Nobody should switch off a sample freezer by accident, so its mains and battery switches lie behind a small lockable cover in the base. Design the cover plate.

Datum: centre of the opening, which is 36 mm wide and 113 mm high in a painted 2 mm steel post.
- Cover the opening on all sides and lie flat on the post's front.
- Carry a cam lock 45 mm above the datum. Its M12 barrel has two upright flats 10.6 mm apart and must not turn with the key. Its head is 16 mm across.
- The cam's gripping face is 3.6 mm behind the head's seat and must pass behind the post.
- A sheet-steel locating piece, 35.5 mm wide, is fixed to the plate's back from 56 mm below to 14 mm above the datum.
- Room on the front: 36 mm to the left, 34 mm to the right.
- Wiped with 70% ethanol.
- 2,000 a year.

The lock decides the thickness. Its cam grips 3.6 mm behind the head, and the post takes 2 mm of that. A 1.2 mm plate leaves 0.4 mm in bare steel. Paint of about 0.07 mm on both faces of plate and post takes 0.28 mm of it, so the cam has some 0.1 mm to slide in behind the post; a 2 mm plate would make it jam on the edge. The sheets' tolerances can use up that 0.1 mm, so the lock must be tried on painted parts before the series is cut. If the cam binds, a 1 mm plate gives it 0.2 mm more.

A flat plate is enough, as it rests on the post all round. At 44 x 125 mm it laps the opening by 4 mm at the sides and 6 mm at top and bottom. The corners are rounded to 2 mm, as people handle the loose plate.

The lock's hole is a 12.3 mm circle with two flats 10.9 mm apart. The flats take the torque of the key, which a round hole would leave to the nut's friction.

The plate is laser-cut from DC01. The locating piece is of steel too and is welded to the back, so the front shows no fasteners but the lock. Both are powder-coated together.

The model, in build123d:

```python
"""Hatch."""

from build123d import *

UP = (0, 0, 1)
RIGHT = (1, 0, 0)
FRONT = (0, -1, 0)
BACK = (0, 1, 0)
ON = (Align.CENTER, Align.CENTER, Align.MIN)
CUT = Mode.SUBTRACT


def at(x, y, z, way=UP):
    """A place whose z axis points the given way."""
    return Location(Plane((x, y, z), BACK if way[0] else RIGHT, way))


BASE_Y = 15
COVER_T = 1.2
HATCH_AT, HATCH_W, HATCH_H = at(473, BASE_Y, 238, FRONT), 44, 125
HATCH_LOCK_AT = HATCH_AT * Pos(0, 45)


def rod(d, z0, z1, mode=Mode.ADD, places=((0, 0),)):
    """Cylinders along z."""
    with Locations(*[(x, y, z0) for x, y in places]):
        Cylinder(d / 2, z1 - z0, align=ON, mode=mode)


def block(x0, x1, y0, y1, z0, z1, mode=Mode.ADD):
    with Locations((x0, y0, z0)):
        Box(x1 - x0, y1 - y0, z1 - z0, align=Align.MIN, mode=mode)


def slab(width, height, t, radius=0):
    with BuildPart() as p:
        Box(width, height, t, align=ON)
        if radius:
            fillet(p.edges().filter_by(Axis.Z), radius)
    return p.part


def double_d(d, flats, z0, z1):
    with BuildPart() as p:
        rod(d, z0, z1)
        block(-flats / 2, flats / 2, -d, d, z0, z1, Mode.INTERSECT)
    return p.part


with BuildPart() as p:
    add(slab(HATCH_W, HATCH_H, COVER_T, 2))
    add(HATCH_AT.inverse() * HATCH_LOCK_AT * double_d(12.3, 10.9, 0, COVER_T), mode=CUT)

result = p.part
```
